The wheel of our surface grinder throws coolant and sparks about. Design the left part of the wall that stops them behind the table; it travels with the saddle. 200 a year.

Measure left from the saddle's middle, and up from the top edge of its flat rear face.
- Rear face: out to 625 left, flat for 50 below the edge.
- Post: 30 wide, centred 330 left, its back flush with the rear face. Its foot reaches 44 below the edge inside the saddle's rear wall, which is 15 thick there, and is screwed on through it.
- Middle wall: a 2 mm sheet that starts 345 left and runs inward behind yours. A guide on it reaches 268 left, and a drip lip on its front 297; stay clear of both.
- Gutter: from the saddle's end to 1430 left, its mouth 39 below the edge. A drip lip on your wall's front leads the run-off into it.
- Stiffener: an upright box section, 30 x 15, on the wall's back at 780 left.

The tallest work stands 540 up. The table passes 91 in front.

Nothing but spray loads this wall, but it has to stand high and reach far beyond the saddle. One sheet of 2 mm DC01, laser cut, bent once and powder coated, does it without a tool of its own.

It runs from 298 to 1092 left. The top is 633 up, 93 above the tallest work. The bottom laps the saddle's rear face by 39, where three M6 screws hold it. The outer end stops well short of the gutter's end, so what runs off is caught.

At the inner end the sheet passes the post and overlaps the middle wall by 345 - 298 = 47, which leaves no open joint. Five M6 screws clamp both sheets to the post.

Beyond the saddle 1092 - 625 = 467 hangs free. The top edge is therefore bent back by 16, and with the upright stiffener it keeps the sheet from flapping. Bent back, it also stays out of the table's way. Over the last 120 the top slopes down, and the flange ends there.

The model, in CadQuery:

```python
"""Left splash wall.

x = 0 is the saddle's middle, and left is negative; y = 0 is its rear face, and y runs back; z = 205 is the top edge of that face.
"""

import cadquery as cq

CLEARANCE = 6.6  # ISO 273 medium
SHEET = 2
WALL_HALF, WALL_FLAT, WALL_Z, WALL_KNEE, WALL_GAP = 1092, 972, (166, 838), 535, -298
WALL_POST_X = -330
WALL_SCREWS = [(x, 188) for x in (-600, -490, -380)]
WALL_POST_SCREWS = [(WALL_POST_X, z) for z in (250, 425, 600)]
WALL_FOOT_SCREWS = [(WALL_POST_X, z) for z in (175, 194)]

FLANGE = 16
BEND = SHEET  # inside radius
CORNER = 3

low, high = WALL_Z
outer = BEND + SHEET

# bent sheet with its flange along the top
sheet = (
    cq.Workplane("YZ", origin=(-WALL_FLAT, 0, 0))
    .moveTo(FLANGE, high)
    .lineTo(outer, high)
    .tangentArcPoint((0, high - outer), relative=False)
    .lineTo(0, low)
    .lineTo(SHEET, low)
    .lineTo(SHEET, high - outer)
    .tangentArcPoint((outer, high - SHEET), relative=False)
    .lineTo(FLANGE, high - SHEET)
    .close()
    .extrude(WALL_GAP + WALL_FLAT)
)

# flat outer end, sloping down to the knee
end = (
    cq.Workplane("XZ")
    .moveTo(-WALL_FLAT, low)
    .lineTo(-WALL_HALF + CORNER, low)
    .tangentArcPoint((-WALL_HALF, low + CORNER), relative=False)
    .lineTo(-WALL_HALF, WALL_KNEE)
    .lineTo(-WALL_FLAT, high - 2 * SHEET)
    .close()
    .extrude(-SHEET)
)

# clearance holes
holes = (
    cq.Workplane("XZ")
    .pushPoints(WALL_SCREWS + WALL_POST_SCREWS + WALL_FOOT_SCREWS)
    .circle(CLEARANCE / 2)
    .extrude(-SHEET)
)

result = sheet.union(end).cut(holes)
```
